Crates on an orchard cart are kept in by a welded railing, and this part is its top rail across each end. The bed is 1,000 mm wide outside; the rail meets the two side rails, 30 mm square tubes with a vent hole of their own, at the corners, and rests on six 30 mm square uprights spaced 194 mm apart, the outer two in the corners. In an emergency stop 200 kg of crates can push on it with 1.1 kN, people lean and load over it in all weathers, and 100 a year are wanted.

I use the side rails' 30 mm square section so that the top runs level all round, in S235 that welds and takes powder coat. The crates push level, and against that the four middle uprights are only cantilevers of the same tube, 355 mm from the bed's floor to the rail's axis. They give, and the rail spreads the load over several bays. If the whole 1.1 kN lands in the middle of the rail, the two nearest uprights take about 0.30 of it each, the next two 0.16 and the corners 0.04. The moment is 1,100 x (0.30 x 0.097 + 0.16 x 0.291 + 0.04 x 0.485) = 105 N m. A wall of 1.2 mm then sees 87 MPa, well under the 235 MPa at which S235 yields.

Both ends are sawn at 45°. A butt joint would leave open tube ends at the corners to plug, just where hands and crates pass. The mitre closes them with one seam. The rail is 1,000 mm over its long side and 970 on its axis.

It has no holes. The mitres leave its inside open to the side rails, so air and water find their way out through the vents there.

CAD program (FreeCAD, mm):

```python
"""Bed end."""

import FreeCAD as App
import Part
from FreeCAD import Vector

BED_W = 1000
RAIL, RAIL_R = 30, 3
RAIL_WALL = 1.2
length = BED_W - RAIL  # length on the axis


def rounded_bar(width, radius):
    bar_l = length + 2 * RAIL
    bar = Part.makeBox(bar_l, width, width, Vector(-bar_l / 2, -width / 2, -width / 2))
    return bar.makeFillet(radius, [e for e in bar.Edges if e.Length > 2 * width])


tube = rounded_bar(RAIL, RAIL_R).cut(rounded_bar(RAIL - 2 * RAIL_WALL, RAIL_R - RAIL_WALL))

# 45 degree mitres, the long side at -y
mitred = Part.Face(Part.makePolygon([
    Vector(-length / 2 - RAIL, -RAIL, -RAIL),
    Vector(length / 2 + RAIL, -RAIL, -RAIL),
    Vector(length / 2 - RAIL, RAIL, -RAIL),
    Vector(-length / 2 + RAIL, RAIL, -RAIL),
    Vector(-length / 2 - RAIL, -RAIL, -RAIL),
])).extrude(Vector(0, 0, 2 * RAIL))

result = tube.common(mitred)
Part.show(result)
```
